- Slows an air cylinder's piston over the last 19 mm or so by throttling the air in front of it. A 20 kg load arrives at 0.5 m/s, and nobody may have to adjust anything.
- Datum: piston face 0, distances toward the cap. The boss sits on a 14 mm steel seat and is held by a steel shoulder at 26, at least 15.9 mm across.
- The steel clamps the piston; the boss may not carry that load.
- Between boss and piston lies a rubber ring, bore 17.5, 2 mm thick, to be squeezed by 20% so that no air passes inside.
- The cap has a lip seal for a 20 mm shaft, free lip 19.2. At the stop its lip starts at 4.8. Behind it is a 21.5 mm pocket ending at 27.5.
- Peaks of 25 bar; −10 to 60 °C.
- 40,000 a year, two per cylinder.

The throttle is built into the boss: four slots, 1 mm wide, whose depth falls toward the piston. Where the seal first grips they are 0.6 mm deep, 2.4 mm² in all. At the stop they are 0.13 mm deep, 0.5 mm². The outlet narrows as the load slows, so there is no screw to set.

Such slots cost nothing in a mould, and acetal slides well through the lip. They open along the pull. The outside has 0.6° of draft, spread about the seal's size from 20.25 to 19.8 mm, and a nose tapered to 18 mm to enter the lip.

At the piston end an 18 mm neck stretches the rubber ring slightly and centres it. The step at 1.6 mm squeezes it from 2.0. The neck stops 0.3 mm short of the piston, so the steel clamp closes without loading the plastic.

The part in build123d (millimetres):

```python
"""Cushion boss. The vents grow shallower toward the piston, so they throttle harder as the load slows."""

from math import radians, tan
from build123d import *

BORE = 40
BREAK = 0.3
SEAT_D = 14
BOSS_D, BOSS_L, BOSS_BORE, BOSS_DRAFT = 20, 26, SEAT_D + 0.15, 0.6
BOSS_ROOT = BOSS_D + 0.25  # the draft lies evenly about the seal's size
NECK_D, NECK_GAP, NECK_L, TIP_D, TIP_L = 18, 0.3, 1.6, 18, 2
VENTS, VENT_W, VENT_SHALLOW, VENT_DEEP = 4, 1, 0.05, 0.9  # depths count from the root's diameter, so they include the draft


def taper(length, angle):
    """What a diameter changes over this length of cone."""
    return 2 * length * tan(radians(angle))


def half_section(*contour):
    with BuildSketch(Plane.XZ) as sketch:
        Polygon(*[(d / 2, z) for d, z in contour], align=None)
    return sketch.sketch


crest = BOSS_ROOT - taper(BOSS_L - TIP_L - NECK_L, BOSS_DRAFT)
with BuildPart() as boss:
    revolve(half_section((BOSS_BORE + taper(BOSS_L, BOSS_DRAFT), NECK_GAP), (NECK_D, NECK_GAP), (NECK_D, NECK_L), (BOSS_ROOT, NECK_L),
                         (crest, BOSS_L - TIP_L), (TIP_D, BOSS_L), (BOSS_BORE + 2 * BREAK, BOSS_L), (BOSS_BORE, BOSS_L - BREAK)))
    ramp = half_section((BOSS_ROOT - 2 * VENT_SHALLOW, NECK_L), (BORE, NECK_L), (BORE, BOSS_L), (BOSS_ROOT - 2 * VENT_DEEP, BOSS_L))
    vent = extrude(ramp, VENT_W / 2, both=True, mode=Mode.PRIVATE)
    with PolarLocations(0, VENTS, 45):
        add(vent, mode=Mode.SUBTRACT)

result = boss.part
```
